On each side of a tracked pool cleaner, one part carries the track's two axles and fills the space between its wheels; the same part serves left and right, 4,000 a year, in chlorinated water and sun. Measured from midway between the axles, in the plane of the hull's boss ends, the 16 mm axles lie at ±139 mm in flanged bushes (18 mm outside, 12 long) seated at 0 and 36 mm out; 10 mm bosses for 4.8 mm screws stand 34 mm above and below the axles, at ±86 mm and 178 mm at the driven end, scatter by 0.6 mm, and are mirrored at the other end by a trim weight's two M4 screws, in sleeves of 5.4 mm with 8 mm heads. The wheels, 146 mm across, begin 9 mm out, the track's cogs pass 69 mm above the axles, one wheel may take 206 N at 36 mm out, and a coupling pulls each driven axle inward with 175 N.

The frame also closes the robot's side, so that no water passes the filter by. A hood comes down over it to 8 mm below the axles. Inside, the hood's ends stand at ±207 mm there and its top 107 mm above the axles, and the frame's edge squeezes a 5 mm sponge strip along them to 3.6 mm. The hood's side wall, 5 to 8 mm out at its foot, has an arch for the track, with its legs at ±197 mm and its crown 101 mm above the axles. Below the hood stands a pan: its floor lies 48 mm below the axles, its side walls begin 5 mm out at the top, but behind the wheels and the pod they are cut down almost to the floor, between ±197 mm at the top and ±181 mm at the floor, and recesses in its ends reach in to ±194.4 mm, up to 22 mm below the axles. The pan also closes the pod from below, on a seam 42.4 mm below the axles at 63 mm out, which falls inward at 3°.

The wheel load sets the shape: 206 N, 33 mm out from a 3 mm plate, bends the axle's root with 6.8 N m. A tube of 25 mm outside and 18 mm inside sees only 6 MPa, but the thin plate around it would flex. Eight gussets of 2.8 mm therefore spread the moment to a ring of 80 mm, and ribs lead it on to the hollow pod between the wheels.

I mould it in ASA, which stands the sun. The bush seats are cored from both ends and reamed in line, so that both bushes align. The outer bush's flange takes the coupling's 175 N.

A round socket on one boss locates the frame, and a slotted socket on another levels it. On the slotted half the screw holes are 1.6 mm longer than wide, which absorbs the bosses' scatter. The hole pattern is symmetrical, so one mould serves both sides.

The part in CadQuery (millimetres):

```python
"""Side frame: x along the travel from midway between the axles, y up from them, z outward from the robot's centre plane.

The hull's boss ends lie at z = 117. Heights such as SEAM_Z and POD_TOP count from the tread, with the axles at 91.
"""

import math
import cadquery as cq

DRAFT, FINE_DRAFT, SHUT_DRAFT = 1, 0.6, 3  # the last for edges along which a mould's halves shut on each other
WALL = 3
CORNER_R = 1.5
ROOT_R = 1
WHEELBASE, AXLE_Z = 278, 91
AXLE_Y = WHEELBASE / 2
DRUM_IN = 126
WEB_IN = 161
BUSH_OD = 18
BUSH_T = 1
AXLE_FLANGE_T = 7
FRAME_IN, FRAME_END, FRAME_INSET = 117, 201, 6.6
FRAME_OUT = FRAME_IN + WALL
TUBE_OUT, TUBE_D = WEB_IN - AXLE_FLANGE_T - BUSH_T, 25
POD_OUT, POD_TOP, POD_SEAM, POD_ARC_R, POD_EDGE = 180, 153, 48.6, 80, 4
MOUNT_Y, MOUNT_END_Y, MOUNT_DZ, MOUNT_D = 86, 178, 34, 10
MOUNT_HOLE, MOUNT_PLAY, MOUNT_SLOT, SOCKET_H = 5.5, 0.2, 1.6, 3  # a slot is so much longer than wide, for the scatter of two mouldings
RIB_RING_R, RIB_RING_TOP, RIB_T, GUSSETS = 40, FRAME_OUT + 14, 2.8, 8
BEAD_W, BEAD_H, BEAD_GAP, RIM_GAP = 2.4, 3, 0.8, 0.15
SEAM_Z, END_Y, SIDE_X = 83, 210, 125
ARCH_R = 1200
LEDGE_Z = 201
SHOULDER_R = 38
OPENING_INSET, OPENING_END, OPENING_R = 9, 197, 36  # the arches' legs lean for the mould
ROOF_Z = 260
BASE_Z = 40
FLOOR_Z = BASE_Z + WALL
POCKET_TOP = 66
SIDES = (1, -1)


def lean(height, angle):
    return height * math.tan(math.radians(angle))


def bolt_circle(radius, count, start):
    return [(radius * math.cos(a), radius * math.sin(a)) for a in (math.radians(start + k * 360 / count) for k in range(count))]


def up(z, y=0):
    return cq.Workplane("XY", origin=(0, y, z))


def pins(places, d, z0, z1, draft=FINE_DRAFT):
    """Bosses or core pins that are d across at z0 and narrow toward z1."""
    height = abs(z1 - z0)
    pin = cq.Solid.makeCone(d / 2, d / 2 - lean(height, draft), height, dir=cq.Vector(0, 0, z1 - z0))
    return up(z0).pushPoints(places).eachpoint(lambda loc: pin.moved(loc), True)


def inside_corners(body, longer=0.0):
    """The edges, over that length, in which two faces meet in a sharp inside corner."""
    solid = body.solids().val()

    def is_inside_corner(edge):
        faces = edge.ancestors(solid, "Face").Faces()
        if len(faces) != 2 or edge.Length() <= longer:
            return False
        middle = edge.positionAt(0.5)
        a, b = [face.normalAt(middle).normalized() for face in faces]
        if math.degrees(a.getAngle(b)) <= 50:
            return False
        # At an inside corner the second face runs to the side that the first one looks to
        beside = middle + (a - b * a.dot(b)).normalized() * 0.01
        return faces[1].distance(cq.Vertex.makeVertex(*beside.toTuple())) < 0.005

    return body.edges().filter(is_inside_corner)


def skirt_outline(end, inset, corner, foot, draft=DRAFT):
    """The hood from the side, up to its first ledge."""
    corners = [(s * (end - lean(z - SEAM_Z, draft)), z) for s, z in ((-1, foot), (1, foot), (1, ROOF_Z), (-1, ROOF_Z))]
    return (
        cq.Sketch()
        .polygon(corners + corners[:1])
        .push([(0, LEDGE_Z - ARCH_R)])
        .circle(ARCH_R - inset, mode="i")
        .reset()
        .vertices(">Y")
        .fillet(corner)
        .reset()
    )


def pod_seam_z(x):
    """From the pod's face the seam falls inward, behind the wheels."""
    return POD_SEAM - lean(POD_OUT - x, SHUT_DRAFT)


MOUNTS = [(s * MOUNT_Y, k * MOUNT_DZ) for s in SIDES for k in SIDES]
END_MOUNTS = [(s * MOUNT_END_Y, k * MOUNT_DZ) for s in SIDES for k in SIDES]  # to the hull beyond the driven axle, to a trim weight beyond the idler
AXLES = [(s * AXLE_Y, 0) for s in SIDES]


def pod_outline(inset, foot, top=POD_TOP):
    return (
        cq.Sketch()
        .push([(0, (foot + top - inset) / 2 - AXLE_Z)])
        .rect(WHEELBASE, top - inset - foot)
        .reset()
        .push(AXLES)
        .circle(POD_ARC_R + inset, mode="s")
        .reset()
        .clean()
        .vertices(">Y")
        .fillet(max(5.5 - inset, 1))
        .reset()
    )


def pod_body(inset):
    return (
        up(FRAME_IN - 1)
        .placeSketch(pod_outline(inset - 0.6, POD_SEAM - 8))
        .extrude(POD_OUT - inset - FRAME_IN + 1, taper=FINE_DRAFT)
        .faces(">Z")
        .edges("not <Y")
        .fillet(POD_EDGE - inset)
    )


def below_pod():
    """All that the pod leaves free: below its seam, and inward of the plate's outer face."""
    seam = [(pod_seam_z(x) - AXLE_Z, x) for x in (FRAME_OUT, POD_OUT + 5)]
    return (
        cq.Workplane("YZ")
        .polyline([(-AXLE_Z, FRAME_IN - 2), (AXLE_Z, FRAME_IN - 2), (AXLE_Z, FRAME_OUT), *seam, (-AXLE_Z, POD_OUT + 5)])
        .close()
        .extrude(AXLE_Y, both=True)
    )


FRAME_EDGE = [(FRAME_END, SEAM_Z - 6), (FRAME_END - 8, POCKET_TOP + 4), (FRAME_END - 8, FLOOR_Z)]  # clear of the pan's tuck and recesses


def slots(places, width, z0, z1):
    """Like pins, drawn out along the travel."""
    slot = cq.Workplane("XY").slot2D(MOUNT_SLOT + width, width).extrude(abs(z1 - z0), taper=FINE_DRAFT)
    if z1 < z0:
        slot = slot.rotate((0, 0, 0), (1, 0, 0), 180)
    return up(z0).pushPoints(places).eachpoint(lambda loc: slot.val().moved(loc), True)


def make_side_frame(reamed=True):
    ring_r, ring_top = RIB_RING_R, RIB_RING_TOP

    # At both ends rims reach out to the pan's wall, so that no water passes the filter by
    edge = [(FRAME_END + 1.6, SEAM_Z + 0.5), *FRAME_EDGE[:-1], (FRAME_END - 8, FLOOR_Z + ROOT_R)]
    below_wall = (
        cq.Workplane("YZ", origin=(0, SEAM_Z - AXLE_Z, SIDE_X - WALL - RIM_GAP))
        .polyline([(-50, -WALL), (5, -WALL), (5, lean(5, FINE_DRAFT)), (-50, lean(-50, FINE_DRAFT))])
        .close()
        .extrude(END_Y, both=True)
    )
    rims = (
        up(FRAME_OUT, -AXLE_Z)
        .polyline(edge + [(y - BEAD_W, z) for y, z in edge[::-1]])
        .close()
        .extrude(WALL)
        .intersect(below_wall)
        .mirror("YZ", union=True)
    )

    # inside the hood's arch
    bead, bead_core = [
        up(FRAME_OUT, -AXLE_Z)
        .placeSketch(skirt_outline(OPENING_END - inset, OPENING_INSET + inset, OPENING_R - inset, foot, SHUT_DRAFT))
        .extrude(BEAD_H)
        for inset, foot in ((BEAD_GAP, SEAM_Z + 1), (BEAD_GAP + BEAD_W, BASE_Z))
    ]
    bead = bead.cut(bead_core)

    # between two gussets
    x0, y0 = RIB_T / 2 / math.tan(math.pi / GUSSETS), RIB_T / 2
    sector = [(x0, y0)] + [(x0 + x, y0 + y) for x, y in bolt_circle(2 * ring_r, GUSSETS, 0)[:2]]
    pocket = (
        up(FRAME_OUT)
        .placeSketch(
            cq.Sketch()
            .circle(ring_r - RIB_T / 2)
            .circle(TUBE_D / 2 + 0.7, mode="s")
            .polygon(sector + sector[:1], mode="i")
            .vertices()
            .fillet(CORNER_R)
            .reset()
        )
        .extrude(TUBE_OUT - FRAME_OUT - 2, taper=-FINE_DRAFT)
        .faces("<Z")
        .edges()
        .fillet(ROOT_R)
    )

    # the axle's tube, braced to a ring inside the wheel
    rim = ring_r + RIB_T / 2
    housing = (
        cq.Workplane("XZ")
        .polyline([
            (0, FRAME_OUT),
            (rim, FRAME_OUT),
            (rim - lean(ring_top - FRAME_OUT, DRAFT), ring_top),
            (ring_r - 2, ring_top),
            (TUBE_D / 2, TUBE_OUT - 3),
            (TUBE_D / 2 - lean(3, DRAFT), TUBE_OUT),
            (0, TUBE_OUT),
        ])
        .close()
        .revolve(360, (0, 0, 0), (0, 1, 0))
    )
    for k in range(GUSSETS):
        housing = housing.cut(pocket.rotate((0, 0, 0), (0, 0, 1), k * 360 / GUSSETS))

    outline = skirt_outline(END_Y - FRAME_INSET, FRAME_INSET, SHOULDER_R - FRAME_INSET, FLOOR_Z)
    for s in SIDES:
        notch = [(s * y, z) for y, z in ((END_Y, FLOOR_Z), (END_Y, SEAM_Z), *FRAME_EDGE)]
        outline = outline.polygon(notch + notch[:1], mode="s")
    frame = up(FRAME_IN, -AXLE_Z).placeSketch(outline).extrude(WALL)
    frame = frame.union(rims).union(bead)
    frame = frame.union(pod_body(0).cut(below_pod())).cut(pod_body(WALL))
    for x, y in AXLES:
        frame = frame.union(housing.translate((x, y, 0)))

    # ribs from the rings to the pod, and on both sides of the end screws
    ribs = cq.Workplane("XY")
    for angles, reach in (((-23, -12, 0, 12, 23, 41), POD_ARC_R + 1), ((-125, 125), 50), ((-153, 153), 55)):
        rib = (
            up(FRAME_OUT)
            .moveTo((ring_r + reach) / 2, 0)
            .rect(reach - ring_r, RIB_T)
            .extrude(DRUM_IN - FRAME_OUT - 1.5, taper=DRAFT)
        )
        for s in SIDES:
            for angle in angles:
                ribs.add(rib.rotate((0, 0, 0), (0, 0, 1), 90 + s * (90 - angle)).translate((s * AXLE_Y, 0, 0)))
    frame = frame.union(ribs)

    # The ribs' ends are rounded, then all that stands on the plate but the rims
    frame = (
        inside_corners(frame, DRUM_IN - FRAME_OUT - 2)
        .filter(lambda e: abs(e.tangentAt(0.5).z) > 0.9)
        .fillet(CORNER_R)
    )
    frame = (
        inside_corners(frame)
        .filter(lambda e: abs(e.Center().z - FRAME_OUT) < 0.1)
        .filter(lambda e: abs(e.Center().x) < FRAME_END - 12 or e.Center().y > SEAM_Z + 0.8 - AXLE_Z)
        .fillet(ROOT_R)
    )

    # A round socket locates it on a boss of the hull, and a slotted one levels it; at that far end the screws stand in slots too
    frame = frame.union(pins([(MOUNT_Y, MOUNT_DZ)], MOUNT_D + 5, FRAME_IN, FRAME_IN - SOCKET_H))
    frame = frame.union(slots([(-MOUNT_Y, MOUNT_DZ)], MOUNT_D + 5, FRAME_IN, FRAME_IN - SOCKET_H))
    frame = (
        inside_corners(frame)
        .filter(lambda e: e.Center().z < FRAME_IN + 0.1 and e.Center().y > 0)
        .fillet(ROOT_R)
    )
    for sign, hole in ((1, pins), (-1, slots)):
        frame = frame.cut(hole([(sign * MOUNT_Y, MOUNT_DZ)], MOUNT_D + MOUNT_PLAY, FRAME_IN - SOCKET_H, FRAME_IN))
        frame = frame.cut(hole([(x, y) for x, y in MOUNTS + END_MOUNTS if sign * x > 0], MOUNT_HOLE, FRAME_OUT, FRAME_IN))

    # cored from both ends, with lead-ins; reamed in line for two bushes
    r = BUSH_OD / 2
    bore = (
        cq.Workplane("XZ")
        .polyline([
            (0, FRAME_IN),
            (r + 0.4, FRAME_IN),
            (r - 0.4, FRAME_IN + 0.8),
            (r - 0.8, (FRAME_IN + TUBE_OUT) / 2),
            (r - 0.4, TUBE_OUT - 0.8),
            (r + 0.4, TUBE_OUT),
            (0, TUBE_OUT),
        ])
        .close()
        .revolve(360, (0, 0, 0), (0, 1, 0))
    )
    for x, y in AXLES:
        frame = frame.cut(bore.translate((x, y, 0)))
        if reamed:
            frame = frame.cut(cq.Workplane("XY", origin=(x, y, 0)).circle(r).extrude(TUBE_OUT))
    return frame


result = make_side_frame()
```
